Each end of a robot's drive link turns on two tapered roller bearings, and every bearing sits in a fork lug that has to be closed from outside.
- The lug's face is 124 mm across, with a 90 mm bore and six M6 threads on a 107 mm circle.
- The bearing's outer ring lies 4 mm below that face. A shim of about 1 mm lies on it, and the cap must press on both to set the bearing.
- Only the ring outside 80 mm diameter may be touched; the cage and inner ring turn freely inside.
- The rollers push outward with about 27 kN in an emergency stop.
- Fresh grease goes in here through an M6 nipple.
- Dusty surroundings; 1,200 a year.

Everything here is round, so the cap is turned from C45 bar from both ends and then drilled. A 3 mm spigot, 89.9 mm across, drops into the bore and bears on the shim: 3 mm of spigot and 1 mm of shim fill the 4 mm. Peeling the shim then sets the bearing without touching the cap.

Inside 80 mm the cap is hollowed by 5 mm, 2 mm deeper than the spigot, which keeps it off the cage and leaves room for grease.

The plate is 10 mm thick and as wide as the lug. Each screw takes 27 / 6 = 4.5 kN of the thrust, about 220 MPa in an M6. Their heads are sunk by 6 mm, so they lie flush and keep 4 mm of steel beneath them. The nipple's thread goes through the 8 mm left at the centre, so grease enters at the end of the pin and flows out through the rollers.

CAD program (OpenSCAD, mm):

```openscad
// Link cap.

$fn = 192;

CLEVIS_R = 62;
LINK_BEARING = 90;  // outside diameter
SHIM = 1;  // the pack that sets a pair of roller bearings
LINK_ROOM = 80;
SCREW = 6;
CLEARANCE = 6.6;
HEAD = 10;
CAP_T = 10;
CAP_SPIGOT = 4;

LINK_CAP_SCREWS = 6;
SCREWS_R = 53.5;
SINK = 6;  // depth of the seats for the screw heads
UNDER = 2;  // the room reaches this far into the cap

spigot = CAP_SPIGOT - SHIM;
spigot_r = (LINK_BEARING - 0.1) / 2;
room_r = LINK_ROOM / 2;
edge = 1;
small_edge = 0.5;
eps = 0.01;

// Its spigot bears on an outer ring; a grease nipple stands in the middle.
module cap() {
    rotate_extrude()
        polygon([
            [0, UNDER],
            [room_r, UNDER],
            [room_r, -spigot + small_edge],
            [room_r + small_edge, -spigot],
            [spigot_r - small_edge, -spigot],
            [spigot_r, -spigot + small_edge],
            [spigot_r, 0],
            [CLEVIS_R - edge, 0],
            [CLEVIS_R, edge],
            [CLEVIS_R, CAP_T - edge],
            [CLEVIS_R - edge, CAP_T],
            [0, CAP_T]
        ]);
}

module screw_hole() {
    translate([0, 0, -1])
        cylinder(d = CLEARANCE, h = CAP_T + 1);
    translate([0, 0, CAP_T - SINK])
        cylinder(d = HEAD + 1, h = SINK + eps);
}

difference() {
    cap();

    for (k = [0 : LINK_CAP_SCREWS - 1])
        rotate([0, 0, k * 360 / LINK_CAP_SCREWS])
            translate([SCREWS_R, 0, 0])
                screw_hole();

    // tapped through for the grease nipple
    cylinder(d = SCREW, h = CAP_T + eps);
}
```
